- Blue signal light cover in the front left of a warehouse robot; spreads the light of an LED board behind it.
- Datum: robot's centre at floor level, looking 28.5 degrees left of straight ahead; u runs sideways toward the front's middle, z up.
- Window in the 3 mm front shell: corners (u, z) at (-126, 217), (144, 217), (129, 240) and (-141, 240), with radii 16, 1.5, 14 and 1.5. The outer face is curved to about 490 mm radius and must look unbroken.
- LED board: 220 by 30, its front face 495 from the datum axis, two 2.9 tapping screws at u = ±96, z = 211.
- The shell's top edge tucks under a cover from z = 247; keep below that.
- Knocks from shelves and trolleys.
- 2,000 a year.

The face has to continue the shell's curve, so the lens fills the window flush, with 0.25 mm of gap all round. Polycarbonate tinted blue takes the knocks that would crack acrylic.

Behind the window a 2 mm flange lies against the shell's inside and is bonded there, with 0.2 mm left for adhesive. It reaches only 3 mm above the window, where room is short, and 12 mm below it. That lower strip gives most of the bond and carries the two bosses for the LED board.

The part is hollow from behind, with a face 2.4 mm thick, and stays light. The window's ends slant, so the hollow's corners lie 5 mm in along u from the window's two sharp corners and 1.5 mm in from the blunt ones. The other way round, the wall would thin to 0.08 mm at the sharp corners, which the mould can't fill, and grow to 3.8 mm near the blunt ones, where the face can sink. As it is, the wall is about 2.45 mm along every side, close to the face's 2.4 mm, so that the sides cool evenly with it. In the middle the board sits about 26 mm behind the face, so the single LEDs blend into a band. The bosses have 1 degree of draft and tapered holes, 2.3 mm at the mouth, in which the tapping screws cut their own thread.

The part in CadQuery (millimetres):

```python
"""Front lens left."""

import math
import cadquery as cq

SKIN = [  # height, half width, front, rear, front corner, rear corner, how far ahead the front arc's centre lies
    (38, 409.5, 531.5, 531.5, 14, 14, 0),
    (155, 407, 529, 529, 14, 14, 0),
    (202, 406.5, 528.5, 528.5, 80, 14, 22),
    (242, 405.5, 528, 524, 105, 25, 42),
    (265, 402, 525, 509, 120, 70, 55),
]
WALL = 3
# direction, the window's corners across and up with their radii, board's distance, length and height
angle, window, board_r, length, z = (151.5, [(-126, 217, 16), (144, 217, 1.5), (129, 240, 14), (-141, 240, 1.5)], 495, 220, 228)
LENS_BOSS_DROP, LENS_BOSS_IN, LENS_BOND = 17, 14, 0.2


def polar(r, angle, z=0):
    return (r * math.cos(math.radians(angle)), r * math.sin(math.radians(angle)), z)


def facing(angle, r=0, z=0):
    """The upright plane that looks outward at this angle: x runs round the robot, y is up."""
    return cq.Plane(origin=polar(r, angle, z), xDir=polar(1, angle + 90), normal=polar(1, angle))


def rounded(points, plane):
    """An outline through (x, y) corners of the plane, ready to extrude; the third number rounds that corner."""
    face = cq.Face.makeFromWires(cq.Wire.makePolygon([cq.Vector(x, y, 0) for x, y, _ in points], close=True))
    for x, y, radius in points:
        corner = min(face.Vertices(), key=lambda v: (v.Center() - cq.Vector(x, y, 0)).Length)
        face = face.fillet2D(radius, [corner])
    return cq.Workplane(plane).newObject([face.outerWire().moved(plane.location)]).toPending()


def cones(places, d, z0, z1, draft, plane):
    """Drafted bosses that stand on z0 and are d across at z1."""
    foot = d / 2 + abs(z1 - z0) * math.tan(math.radians(draft))
    return [
        cq.Workplane(
            cq.Solid.makeCone(foot, d / 2, abs(z1 - z0), cq.Vector(x, y, z0), cq.Vector(0, 0, z1 - z0)).moved(plane.location)
        )
        for x, y in places
    ]


def plan(z, half, front, rear, front_corner, rear_corner, nose, inset):
    """The outline at one height: two flats and two end arcs, blended at the corners."""
    edges, ends = [], []
    for way, reach, corner, shift in ((1, rear, rear_corner, 0), (-1, front, front_corner, nose)):
        angle = math.degrees(math.asin((half - corner) / (reach - shift - corner)))
        centre = cq.Vector(shift, 0, 0) + cq.Vector(*polar(reach - shift - corner, angle))
        blend = [centre + cq.Vector(*polar(corner - inset, a)) for a in (angle, (angle + 90) / 2, 90)]
        left, right = ([cq.Vector(way * p.x, side * p.y, z) for p in blend] for side in (-way, way))
        edges.append([
            cq.Edge.makeThreePointArc(*left[::-1]),
            cq.Edge.makeThreePointArc(left[0], cq.Vector(way * (reach - inset), 0, z), right[0]),
            cq.Edge.makeThreePointArc(*right),
        ])
        ends.append((left[2], right[2]))
    return cq.Wire.assembleEdges([
        *edges[0],
        cq.Edge.makeLine(ends[0][1], ends[1][0]),
        *edges[1],
        cq.Edge.makeLine(ends[1][1], ends[0][0]),
    ])


def skin(inset=0.0):
    """The robot's outer body, less an inset all round."""
    return cq.Workplane(cq.Solid.makeLoft([plan(*row, inset) for row in SKIN], True))


# A hollow diffuser on a flange that is bonded behind the shell
u0, u1 = min(p[0] for p in window), max(p[0] for p in window)
base = facing(angle, 470)
flange = (
    rounded([(u0, z - 23, 3), (u1, z - 23, 3), (u1, z + 15, 3), (u0, z + 15, 3)], base)
    .extrude(75)
    .intersect(skin(WALL + LENS_BOND))
    .cut(skin(WALL + 2.2))
)
diffuser = (
    rounded(window, base)
    .offset2D(-0.25)
    .extrude(75)
    .intersect(skin())
    .cut(skin(WALL + 1))
)

# The window's sharp corners have the small radii; there the hollow starts further in, so that its wall is even along the slanting ends
hollow = rounded(
    [
        (u + way * (5 if r < 3 else 1.5), v + up * 2.7, max(r - 3, 1))
        for (u, v, r), (way, up) in zip(window, ((1, 1), (-1, 1), (-1, -1), (1, -1)))
    ],
    base,
).extrude(75)
part = flange.union(diffuser).cut(hollow.intersect(skin(2.4)))

lens_bosses = [(way * (length / 2 - LENS_BOSS_IN), z - LENS_BOSS_DROP) for way in (-1, 1)]
for boss in cones(lens_bosses, 6.5, 535, board_r, 1, facing(angle)):
    part = part.union(boss.intersect(skin(WALL + 1)))
for pin in cones(lens_bosses, 1.8, board_r - 1, board_r + 30, 0.5, facing(angle)):
    part = part.cut(pin.intersect(skin(WALL + 1.8)))

result = part.mirror("XZ")
```
